Two equal halves of this part join the lower hook to the end of the load chain: 40,000 halves a year. Heights count from the split face, and y = 0 is the face toward the hook.

The hook's shank has a 14 mm neck down to y = -8 and a 24 mm head down to y = -16, ending in a 2 mm cone. It must swivel freely. The last link lies flat in the split plane: wire 6 mm, up to 20.2 mm wide. It hangs on a 7 mm pin at y = -33, whose head and washer sit 25 mm apart on the outside of the closed pair. The second link stands upright and must swing a little.

The load is 7.4 kN, 11 kN at proof. The yoke gets dragged over concrete, and a service shop must be able to change the chain without parting the halves.

Each half carries half the load straight from the hook's head to the chain pin, so whatever joins the halves only keeps them shut. Four 6 mm rivets through 5 mm side flanges do that, clear of the pin, which stays removable.

The cavity follows the hook's head with 0.5 mm of play. Behind it, a slot 23 mm wide and 3.5 mm deep in each half takes the flat link. At the end the faces open to 9.9 mm each, room for the upright second link, whose round end reaches only some 8 mm from the split face there.

Around the pin the half is 12.5 mm high, which leaves 9 mm of metal under the slot. The pin presses on it with 3,680 / (7 x 9) = 58 MPa. Over the hook's head the half rises to 17 mm.

Forged C45, tempered and painted, stands the dragging. The half is symmetrical, so one die makes both. Walls have 7 degrees of draft, and the holes are drilled afterwards.

The model, in CadQuery:

```python
"""Bottom yoke."""

import cadquery as cq

PLAY = 0.2  # of the rivets and the chain pin in their drilled holes, on the diameter


def symmetric(half):
    """Corners (x, y, radius) of a right half, completed by the left half."""
    return [(-x, y, r) for x, y, r in half] + half[::-1]


NECK_D, HEAD_D, NECK_L, HEAD_L, SWIVEL_PLAY, DRAFT = 14, 24, 8, 8, 0.5, 7
FLANGE_T = 5
RIVET_D = 6
RIVET_X = 22
BOTTOM_RIVETS = (-11.5, -28.5)
BOX_W = 30
BOTTOM_FLANGE = symmetric([(14, 0, 3), (31, -3, 8), (31, -38, 8)])
BOTTOM_BOX_L, BOTTOM_BOX_H, BOTTOM_BOSS_L, BOTTOM_BOSS_H = 22, 17, 46.5, 12.5
BOTTOM_FORK = [(-40.5, 0, 0), (-41.2, 6, 5), (-45.5, 10.4, 4), (-70, 10.4, 0)]  # it just clears the second link
CHAIN_PIN_Y = -33
CHAIN_PIN_D = 7
CHAIN_SLOT = (23, 3.5)


def outline(corners):
    """A sketch from corners (x, y, radius)."""
    points = [(x, y) for x, y, _ in corners]
    sketch = cq.Sketch().polygon(points + points[:1])
    for x, y, r in corners:
        if r:
            sketch = sketch.reset().vertices(cq.selectors.NearestToPointSelector((x, y, 0))).fillet(r)
    return sketch.reset()


def block(corners, height):
    """A drafted block with a rounded top edge."""
    return (
        cq.Workplane("XY")
        .placeSketch(outline(corners))
        .extrude(height, taper=DRAFT)
        .faces(">Z")
        .edges()
        .fillet(2)
    )


def rivets(rows):
    return [(x, y) for x in (-RIVET_X, RIVET_X) for y in rows]


box = symmetric([(BOX_W / 2, 0.2, 4), (BOX_W / 2, -BOTTOM_BOX_L - 1, 4)])
boss = symmetric([(BOX_W / 2 + 1, -15, 4), (BOX_W / 2 + 1, -BOTTOM_BOSS_L, 10)])

half = (
    block(BOTTOM_FLANGE, FLANGE_T)
    .union(block(box, BOTTOM_BOX_H))
    .union(block(boss, BOTTOM_BOSS_H))
)
# the long straight edges between the flange and the box and boss
half = (
    half.edges()
    .filter(
        lambda e: abs(e.Center().z - FLANGE_T) < 0.01
        and abs(abs(e.Center().x) - BOX_W / 2) < 2
        and e.Length() > 5
    )
    .fillet(2)
)

# What the split face leaves free: the hook's head, the fork and the last link
neck, head = NECK_D / 2 + SWIVEL_PLAY, HEAD_D / 2 + SWIVEL_PLAY
shank_profile = [
    (0, 1, 0),
    (neck, 1, 0),
    (neck, SWIVEL_PLAY / 2 - NECK_L, 1.5),
    (head, SWIVEL_PLAY / 2 - NECK_L - 0.9, 1.5),
    (head, -NECK_L - HEAD_L - SWIVEL_PLAY, 2.5),
    (0, -NECK_L - HEAD_L - 2 - SWIVEL_PLAY, 0),
]
shank_room = (
    cq.Workplane("XY")
    .placeSketch(outline(shank_profile[::-1]))
    .revolve(360, (0, 0, 0), (0, 1, 0))
)
fork_profile = BOTTOM_FORK + [(BOTTOM_FORK[-1][0], -1, 0), (BOTTOM_FORK[0][0], -1, 0)]
fork_room = cq.Workplane("YZ").placeSketch(outline(fork_profile)).extrude(50, both=True)
chain_slot = (
    cq.Workplane("XY")
    .center(0, CHAIN_PIN_Y - 10)
    .slot2D(20 + CHAIN_SLOT[0], CHAIN_SLOT[0], 90)
    .extrude(CHAIN_SLOT[1], taper=DRAFT)
    .faces(">Z")
    .edges()
    .fillet(2)
)
half = half.cut(shank_room.union(fork_room).union(chain_slot))

rivet_holes = (
    cq.Workplane("XY")
    .pushPoints(rivets(BOTTOM_RIVETS))
    .circle((RIVET_D + PLAY) / 2)
    .extrude(BOTTOM_BOX_H, both=True)
)
pin_hole = (
    cq.Workplane("XY")
    .center(0, CHAIN_PIN_Y)
    .circle((CHAIN_PIN_D + PLAY) / 2)
    .extrude(BOTTOM_BOX_H, both=True)
)

result = half.cut(rivet_holes).cut(pin_hole)
```
